The last compound gear of a micro servo turns on a fixed 1.2 mm steel pin and drives the output. Heights in mm from its underside: an 11-tooth pinion (module 0.3, 25°, shift +0.25) drives it from 6 away, between −0.25 and 1.3. The output wheel has 29 teeth (module 0.3, 25°, shift −0.25), is 6 away on the same axis as that pinion, and lies between 1.35 and 3.75.

Another wheel passes 0.25 below it, a gear on the same pin ends at −0.05, and a fixed boss waits at 4.55. Above height 1.35 the case leaves a 4.3 mm round room. Load is 40 mN m at stall, with constant reversals. We build 100,000 servos a year, each with one.

With 6 mm centres and 40 teeth in each pair, the wheel has 29 teeth and the pinion 11. The pinion is 4.03 mm across its tips and turns freely in the 4.3 mm room.

At stall its teeth carry 40/1.65 = 24 N. Spread over the output wheel's full 2.4 mm, with a form factor of 0.45, that is about 75 MPa at the root. Nylon with 30% glass has some 110 MPa when damp, so it holds a stall; its life under constant reversals is to be tested. It is injection moulded.

The wheel needs less, so it is 1.1 mm thick and passes under the output wheel with 0.25 mm to spare. The pinion runs on up to 4.5 mm, just short of the boss, which gives the gear a long bearing against tilting. The bore is 1.23 mm.

Pin gates sit in three wells, 0.25 mm deep, under the wheel, where a stub would otherwise reach toward the wheel passing below.

The model, in FreeCAD:

```python
"""Third gear."""

import math
import FreeCAD as App
import Part
from FreeCAD import Vector

HIGH_SEAM = 15.8
LEAD_IN = 0.3
PIN_D = 1.2
BACKLASH = 0.015  # comes off each tooth
PINION_2, WHEEL_3 = (0.3, 11, 0.25, 25, 0.01), (0.3, 29, -0.25, 25, 0)
PINION_3 = PINION_2
FACE_1 = 0.8
FACE_2 = 0.8
FACE_3 = 1.1
DECK_GAP, WHEEL_GAP = 0.2, 0.25
GEAR_1_Z = HIGH_SEAM + DECK_GAP
GEAR_2_Z = GEAR_1_Z + FACE_1 + WHEEL_GAP
GEAR_3_Z = GEAR_2_Z + FACE_2 + WHEEL_GAP
GEAR_3_TOP = 22.6
BORE_PLAY = 0.03
GATES = 3
GATE_R = 3.2
WELL_D, WELL_DEPTH = 1.1, 0.25  # they tear off in wells, clear of the wheel below


def polar(radius, angle, z=0):
    return Vector(radius * math.cos(angle), radius * math.sin(angle), z)


def tip_d(gear):
    module, teeth, shift, _, cut = gear
    return module * (teeth + 2 + 2 * shift) - 2 * cut


def gear_outline(gear, z=0):
    """Involute teeth with round roots at height z, with a tooth on +X."""
    module, teeth, shift, angle, cut = gear
    alpha, pitch = math.radians(angle), 2 * math.pi / teeth
    base, tip = module * teeth / 2 * math.cos(alpha), tip_d(gear) / 2
    root, working = tip + cut - 2.25 * module, tip + cut - 1.95 * module
    foot = max(base, working)
    middle = (foot + tip) / 2

    def half(radius):
        roll = math.acos(min(base / radius, 1))
        return (math.pi / 2 + 2 * shift * math.tan(alpha) - BACKLASH / module) / teeth + math.tan(alpha) - alpha - math.tan(roll) + roll

    def line(*points):
        return Part.LineSegment(*[polar(r, a, z) for r, a in points]).toShape()

    def arc(*points):
        return Part.Arc(*[polar(r, a, z) for r, a in points]).toShape()

    tooth = []
    if working < foot:
        tooth.append(line((working, -half(foot)), (foot, -half(foot))))
    tooth.append(arc(*[(r, -half(r)) for r in (foot, middle, tip)]))
    tooth.append(arc(*[(tip, side * half(tip)) for side in (-1, 0, 1)]))
    tooth.append(arc(*[(r, half(r)) for r in (tip, middle, foot)]))
    if working < foot:
        tooth.append(line((foot, half(foot)), (working, half(foot))))
    tooth.append(arc((working, half(foot)), (root, pitch / 2), (working, pitch - half(foot))))

    edges = [edge.rotated(Vector(0, 0, 0), Vector(0, 0, 1), math.degrees(k * pitch)) for k in range(teeth) for edge in tooth]
    return Part.Face(Part.Wire(edges))


def gate_wells():
    """The wells of a wheel's pin gates, the first on -X."""
    return [
        Part.makeCone(WELL_D / 2, WELL_D / 2 - WELL_DEPTH / 2, WELL_DEPTH, polar(GATE_R, math.pi + k * 2 * math.pi / GATES))
        for k in range(GATES)
    ]


wheel = WHEEL_3
face = FACE_3
pinion = PINION_3
height = GEAR_3_TOP - GEAR_3_Z
shaft_d = PIN_D
bore_r = (shaft_d + BORE_PLAY) / 2

gear = gear_outline(wheel).extrude(Vector(0, 0, face))
gear = gear.fuse(gear_outline(pinion, face).extrude(Vector(0, 0, height - face))).removeSplitter()
gear = gear.cut(Part.makeCylinder(bore_r, height))
gear = gear.cut(Part.makeCone(bore_r + LEAD_IN / 2, bore_r, LEAD_IN / 2))
for well in gate_wells():
    gear = gear.cut(well)

result = gear
Part.show(result)
```
